The sheet-metal housing of a paper pick-up is open at its right end, where users load the stack. Close that end, and give a hold-down tab something to be screwed to.

Datum: the housing's right edge (x, outward positive), its rear wall's front face (y, forward) and the top of the stack (z). In mm:
- Front wall's inner face at y = 25.6. Roof from z = 31.3 to 33.2, ending at x = 0.
- Rear wall: two M3 clearance holes at x = -3.7, z = 10.2 and 23.2.
- A belt pulley turns inside and reaches x = -6.1 between y = 11.3 and 20.3.
- The tab's M5 screw comes from the front at x = 5.6, z = 13.2. Curled sheets push on the tab with a few newtons.
- Hands and paper edges brush past; nothing may snag.
- Stay at least 3 above the stack.
- 150 a year.

A solid block does both jobs with no further brackets. Black acetal is smooth to hands and paper, and it is strong enough for a tab that sees a few newtons. At this volume it is milled from bar and tapped in a jig.

It fills the opening from front to back with 0.2 to spare and stands 11 out of the housing, which gives the M5 thread its material. Its lower face is 5.2 above the stack.

Inside, it reaches x = -5 beside the pulley, about 1 clear. Only behind the pulley does it go on to -7.5, where the two M3 screws need wall around them. Their holes are 9 deep from the rear; M3x8 screws reach 6.1 into them through the 1.9 wall.

The top is rebated by 4 under the roof, which it would otherwise hit. Outside it rises to 32.7, almost level with the roof. The upright outer corners are rounded to 1. So are the top and lower edges of the part that stands out, at the front, the end and the rear: left square, they could catch a hand or a sheet.

The model, in CadQuery:

```python
"""End block. The brief's datum lies at (314, 308.9, 194.8), and y runs to the rear here."""

import cadquery as cq

PANEL = 1.9
GUIDE_Y = 307
GUIDE_BACK = GUIDE_Y + PANEL
FEED_X = (223, 314)
FEED_Y = 279.5
FEED_Z = (196, 228)
FEED_INSIDE = FEED_Y + 2 * PANEL
END_BLOCK_SCREWS, END_BLOCK_REBATE, GUARD_SCREW = [(310.3, 205), (310.3, 218)], 4, (319.6, 208)

y, end, top = (FEED_INSIDE + 0.2, GUIDE_BACK), FEED_X[1] + 0.2, FEED_Z[1] - 0.5

part = (
    cq.Workplane("XY", origin=(0, 0, 200))
    .polyline([(309, y[0]), (325, y[0]), (325, y[1]), (306.5, y[1]), (306.5, 302), (309, 297.5)])
    .close()
    .extrude(top - 200)
    .edges(cq.selectors.NearestToPointSelector((309, 297.5, (200 + top) / 2)))
    .fillet(6)
)

rebate = cq.Workplane("XY", origin=(306.5, y[0], top - END_BLOCK_REBATE)).box(
    end - 306.5, y[1] - y[0], END_BLOCK_REBATE, centered=False
)
part = part.cut(rebate)

# upright, top and lower edges of the part that stands out, where hands and paper brush past
part = part.edges().filter(lambda e: e.Center().x > end + 1).fillet(1)

rear = cq.Workplane("XZ", origin=(0, y[1], 0))
part = part.copyWorkplane(rear).pushPoints(END_BLOCK_SCREWS).circle(3 / 2).cutBlind(9)
part = part.copyWorkplane(rear).pushPoints([GUARD_SCREW]).circle(5 / 2).cutThruAll()

result = part
```
